- The turning half of a robot wrist's roll joint, between gear and tool flange.
- Datum: upper face of the roll bearing's inner ring, height 0.
- Bearing: 60 mm bore, height -8 to 0, shoulder 64.5. A ring with six M2.5 screws on a 49 mm circle clamps it from below.
- Gear: a 36 mm cup with a 23 mm boss whose face is at -5; six M3 × 8 screws from above on a 17 mm circle.
- Tool flange at height 11: 53 mm spigot 3 long, eight M4 screws on an 82 mm circle, the first at 22.5°, 4 mm dowel at (0, -33). Other flanges use 4, 6 or 12 screws on that circle.
- Standing ring: 70.5 mm bore up to 2.7, then 92. Its lip seal runs on 91 mm, height 6.9 to 9.9.
- A 5 mm wire tube is bonded on the axis.
- Loads: 88 N m tilting, 8.7 N m of roll. 1,200 a year.

Bearing, gear and seal all need to run true to each other, so this is a turned piece, with the journal and the gear's seat cut in one set-up. I use 7075 for the many small threads that carry the 88 N m. Hard anodising, 30 µm thick, gives the lip seal a surface that wears slowly.

The journal is 7.8 mm long in an 8 mm bearing, so the clamping ring pulls on the bearing and not on the hub. Above it a 91 mm rim, 7.8 mm thick, clears the standing ring by 0.5 mm underneath and at the side.

The middle is recessed to save weight and to sink the gear's screw heads. The 5 mm floor left there gives the M3 × 8 screws 3 mm in the gear. Twenty-four M4 threads at 15° serve flanges with 4, 6, 8 or 12 screws.

The model, in FreeCAD:

```python
"""Wrist hub. The turning ring of the roll joint; z = 0 is its shoulder on the bearing. The flexspline is screwed under its floor."""

import math
import FreeCAD as App
import Part
from FreeCAD import Vector

PITCH = {2: 0.4, 2.5: 0.45, 3: 0.5, 4: 0.7, 5: 0.8, 6: 1}
CLEAR = {2: 2.2, 2.5: 2.9, 3: 3.4, 4: 4.5, 5: 5.5, 8: 9}
PIN_D = 4
PRESS = 0.02
LEAD_IN = 0.3
GLUE_GAP = 0.1
FORK_H = 134
PLATE_T = 14
EDGE_BREAK = 0.5
CUP_H = 19
CUP_FLOOR = 4
RIM_H = 8.3
STEP_H = 2.4
HUB_D = 91
HUB_T = 7.8
HUB_PROUD = 0.3
WRIST_RECESSES = [(53, 4), (49, 11)]  # diameter, depth
WRIST_HOLES, WRIST_PCD, FLANGE_SCREWS = 24, 82, 8  # the hub's circle takes flanges with 4, 6, 8 or 12 screws
RING_DOWEL, RING_DOWEL_L, RING_DOWEL_PROUD = (0, -33), 10, 4  # clocks the tool flange
SPLINE_SCREWS = 6
SPLINE_SEAT = 1
FLEX_H = 11
FLEX_BOSS_D = 23
FLEX_PCD = 17
ROLL_BEARING, ROLL_BEARING_SHOULDERS = (60, 76, 8), (64.5, 70.5)  # crossed rollers, RA 6008
RETAINER_BORE = 39
RETAINER_PCD = 49
RETAINER_NIP = 0.2
CABLE_TUBE_D = 5
SPLINE_AT = PLATE_T + CUP_FLOOR - SPLINE_SEAT
CUP_Z = FORK_H + PLATE_T
RING_Z = CUP_Z + CUP_H
HUB_TOP = STEP_H + RIM_H + HUB_PROUD
HUB_FLOOR = FORK_H + SPLINE_AT + FLEX_H - RING_Z


def polar(radius, angle):
    return radius * math.cos(math.radians(angle)), radius * math.sin(math.radians(angle))


def circle_of(diameter, count, start=45):
    return [polar(diameter / 2, start + 360 * k / count) for k in range(count)]


FLEX_HOLES, RETAINER_HOLES = (circle_of(pcd, SPLINE_SCREWS, 30) for pcd in (FLEX_PCD, RETAINER_PCD))


def holes(points, diameter, start, end):
    """Holes along z, between two heights."""
    low = min(start, end)
    return [Part.makeCylinder(diameter / 2, abs(end - start), Vector(x, y, low)) for x, y in points]


def seats(points, diameter, start, end):
    """Fitting holes, with a lead-in where they start."""
    inward = Vector(0, 0, math.copysign(1, end - start))
    return holes(points, diameter, start, end) + [
        Part.makeCone(diameter / 2 + LEAD_IN, diameter / 2 - LEAD_IN, 2 * LEAD_IN, Vector(x, y, start), inward)
        for x, y in points
    ]


def tapped(points, size, start, end):
    """Blind threads; the tap drill goes 1.5 pitches further."""
    pitch = PITCH[size]
    drill_end = end + math.copysign(1.5 * pitch, end - start)
    return holes(points, size, start, end) + holes(points, size - pitch, start, drill_end)


def turned(profile):
    """Revolves (radius, z) about z; the profile is closed along the axis."""
    points = [(0, profile[0][1]), *profile, (0, profile[-1][1])]
    wire = Part.makePolygon([Vector(r, 0, z) for r, z in points + points[:1]])
    return Part.Face(wire).revolve(Vector(0, 0, 0), Vector(0, 0, 1), 360)


def stub_profile(diameter, length):
    """A spigot under z = 0, with its lead-in."""
    return [(diameter / 2 - LEAD_IN, -length), (diameter / 2, LEAD_IN - length), (diameter / 2, 0)]


CENTRE = [(0, 0)]


def wrist_hub_profile():
    shoulder, under, rim = ROLL_BEARING_SHOULDERS[0] / 2, HUB_TOP - HUB_T, HUB_D / 2
    return stub_profile(ROLL_BEARING[0], ROLL_BEARING[2] - RETAINER_NIP) + [(shoulder, 0), (shoulder, under), (rim - EDGE_BREAK, under), (rim, under + 3 * EDGE_BREAK), (rim, HUB_TOP - LEAD_IN), (rim - LEAD_IN, HUB_TOP)]


bottom = RETAINER_NIP - ROLL_BEARING[2]
hub = turned(wrist_hub_profile())
cuts = []
for diameter, depth in WRIST_RECESSES:
    cuts += holes(CENTRE, diameter, HUB_TOP, HUB_TOP - depth)
cuts += holes(circle_of(WRIST_PCD, WRIST_HOLES, 180 / FLANGE_SCREWS), 4, HUB_TOP, 0)
cuts += seats([RING_DOWEL], PIN_D - PRESS, HUB_TOP, HUB_TOP + RING_DOWEL_PROUD - RING_DOWEL_L - 0.5)
cuts += holes(CENTRE, RETAINER_BORE, bottom, HUB_FLOOR - SPLINE_SEAT)
cuts += holes(CENTRE, FLEX_BOSS_D, bottom, HUB_FLOOR)
cuts += holes(CENTRE, CABLE_TUBE_D + GLUE_GAP, bottom, HUB_TOP)
cuts += holes(FLEX_HOLES, CLEAR[3], bottom, HUB_TOP)
cuts += tapped(RETAINER_HOLES, 2.5, bottom, bottom + 5)
for tool in cuts:
    hub = hub.cut(tool)

result = hub.removeSplitter()
Part.show(result)
```
